- Where a robot's forearm rolls ±200°, ten leads and air tubes come through the hollow axis. This part anchors them to the forearm, so that their plugs feel no twist.
- Packed tight they are about 13.5 mm across, and run on the axis.
- Seat: a round bore of 23 mm, 5.5 mm long, in an aluminium wall. It opens into the hollow forearm on one side.
- On the other side a plastic sleeve's flange, with a bore of 16 mm, lies against the wall.
- The leads are greased, and come as a finished harness, with their plugs on.
- Yearly need: 400.

A plain rubber ring pressed into the wall is enough, since both seat and bundle are round. NBR is chosen for the grease, and the ring is cut from 6 mm sheet.

A closed ring, though, cannot be got over the plugs of the finished harness. So this one is slit with a knife on one side, right through its 6 mm and from bore to rim; it opens to go round the leads, and the seat presses the slit shut. The slit is drawn 0.2 mm wide, and the ring is 0.9 mm longer round its rim than the seat (π × 0.3 mm), so no gap is left.

It is 23.3 mm across for a bore of 23 mm. That interference holds it in place and pushes the rubber inward on the leads. Its own bore is 13 mm, half a millimetre less than the packed bundle, so the ten leads are gripped and cannot turn in it. About 5 mm of rubber between the two is soft enough to follow their uneven outline.

The ring is half a millimetre thicker than the wall, so it bears over the whole length of the seat. The sleeve's flange keeps it from creeping out toward the joint.

The part in build123d (millimetres):

```python
"""Forearm harness bush, with the knife slit that lets it on to the finished harness."""

import math
from collections import namedtuple
from build123d import *

LEAD_IN = 0.5
PITCH = {3: 0.5, 4: 0.7, 5: 0.8, 6: 1, 8: 1.25}
LARGE_BUSH, SMALL_BUSH, FORE_BUSH, BUSH_THICK, BUSH_SQUEEZE = (31, 17.3), (23, 14.4), (23, 13), 6, 0.3  # in base, elbow and forearm: seat, bore
BUSH_SLIT = 0.2  # a knife's cut, as wide as it is drawn; the seat presses it shut


def wrap(circles):
    """The arcs (start, middle, end) of a band laid anticlockwise round circles (x, y, r); it passes outside a negative r, which makes a hollow."""
    def normal(a, b):
        return math.atan2(b[1] - a[1], b[0] - a[0]) - math.acos((a[2] - b[2]) / math.dist(a[:2], b[:2]))

    arcs = []
    for before, c, after in zip([circles[-1], *circles], circles, [*circles[1:], circles[0]]):
        start, way = normal(before, c), math.copysign(1, c[2])
        sweep = way * ((way * (normal(c, after) - start)) % math.tau)
        arcs.append([(c[0] + c[2] * math.cos(start + k * sweep), c[1] + c[2] * math.sin(start + k * sweep)) for k in (0, 0.5, 1)])
    return arcs


def band(circles, plane=Plane.XY):
    """The face inside that band."""
    if len(circles) == 1:
        return Face(Wire.make_circle(circles[0][2], plane.shift_origin(plane.from_local_coords(circles[0][:2]))))
    arcs = [[plane.from_local_coords(p) for p in arc] for arc in wrap(circles)]
    return Face(Wire([edge for a, b in zip(arcs, [*arcs[1:], arcs[0]]) for edge in (Edge.make_three_point_arc(*a), Edge.make_line(a[2], b[0]))]))


def inset(circles, by):
    return [(x, y, r - by) for x, y, r in circles]


def side(y):
    """The side view (x, z), at that y."""
    return Plane.XZ.offset(-y)


def level(z):
    """The plan view (x, y), at that z."""
    return Plane.XY.offset(z)


def across(x):
    """The end view (y, z), at that x."""
    return Plane.YZ.offset(x)


def prism(circles, view, start, end, draft=0):
    """The outline carried from start to end along the view's axis; it narrows toward the end by the draft."""
    face, way = band(circles, view(start)), view(end).origin - view(start).origin
    if draft < 0:
        return prism(inset(circles, abs(end - start) * math.tan(math.radians(draft))), view, end, start, -draft)
    if draft:
        return Solid.extrude_taper(face if face.normal_at().dot(way) > 0 else -face, way, draft)
    return Solid.extrude(face, way)


def turned(points, axis=Axis.Z):
    """A body of revolution from its half section (radius, height); a third number rounds that corner."""
    place = {"Z": lambda r, h: (r, 0, h), "Y": lambda r, h: (r, h, 0), "X": lambda r, h: (h, r, 0)}["XYZ"[list(axis.direction).index(1)]]
    section = Face(Wire.make_polygon([Vector(place(*p[:2])) + axis.position for p in points]))
    for p in (p for p in points if len(p) > 2):
        section = section.fillet_2d(p[2], [section.vertices().sort_by_distance(Vector(place(*p[:2])) + axis.position)[0]])
    return Solid.revolve(section, 360, axis)


def frame(origin, z, x):
    return Plane(origin, x_dir=x, z_dir=z).location


Seat = namedtuple("Seat", "name face top floor outline fit", defaults=[False])  # a face, pocket or bore; a fit has a lead-in
VIEWS = {"X": across, "Y": side, "Z": level}


def facing(face, at, spot):
    """The place of a spot on a face, with its z pointing out of the piece."""
    view = VIEWS[face[1]](at)
    return frame(view.from_local_coords(spot), [int(face[0] + "1") * (axis == face[1]) for axis in "XYZ"], view.x_dir)


def drilled_depth(hole):
    return hole.depth + {"tap": 3 * PITCH.get(hole.d, 0), "ream": 1.5}.get(hole.kind, 0)


def drilled_size(hole):
    return round(hole.d - {"tap": PITCH.get(hole.d, 0), "ream": 0.2}.get(hole.kind, 0), 1)


def removed(feature):
    """The solids that a feature takes away."""
    if isinstance(feature, Seat):
        depth, (x, y, r) = abs(feature.top - feature.floor), feature.outline[0]
        if feature.fit:
            return [facing(feature.face, feature.top, (x, y)) * turned([(0, 0), (r + LEAD_IN, 0), (r, -LEAD_IN), (r, -depth), (0, -depth)])]
        return [prism(feature.outline, VIEWS[feature.face[1]], feature.top, feature.floor)]
    r, core, deep = feature.d / 2, drilled_size(feature) / 2, drilled_depth(feature)
    step = [(r, -feature.depth), (core, -feature.depth)] if deep > feature.depth else []
    mouth = [(feature.sink / 2, 0), (r, r - feature.sink / 2)] if feature.sink else [(r, 0)]
    bit = turned([(0, 0), *mouth, *step, (core, -deep), (0, -deep - (0 if feature.kind == "flat" else core * math.tan(math.radians(20))))])
    return [facing(feature.face, feature.top, spot) * bit for spot in feature.spots]


def machine(features):
    """Cuts the features, one after the other, out of the part being built."""
    for feature in features:
        add(removed(feature), mode=Mode.SUBTRACT)


def circle(d, centre=(0, 0)):
    return [(*centre, d / 2)]


Plate = namedtuple("Plate", "thick outline openings holes")  # the openings are cut with the outline, the holes drilled
LARGE_RING, SMALL_RING, FORE_RING = (Plate(BUSH_THICK, circle(seat + BUSH_SQUEEZE), [circle(bore)], []) for seat, bore in (LARGE_BUSH, SMALL_BUSH, FORE_BUSH))
slit = [(x, 0, BUSH_SLIT / 2) for x in (FORE_BUSH[1] / 2 - 1, FORE_BUSH[0] / 2 + 1)]  # from the bore out through the rim
plate = FORE_RING._replace(openings=[*FORE_RING.openings, slit])

with BuildPart() as piece:
    with BuildSketch():
        add(band(plate.outline))
        for opening in plate.openings:
            add(band(opening), mode=Mode.SUBTRACT)
    extrude(amount=plate.thick)
    machine(plate.holes)

result = piece.part
```
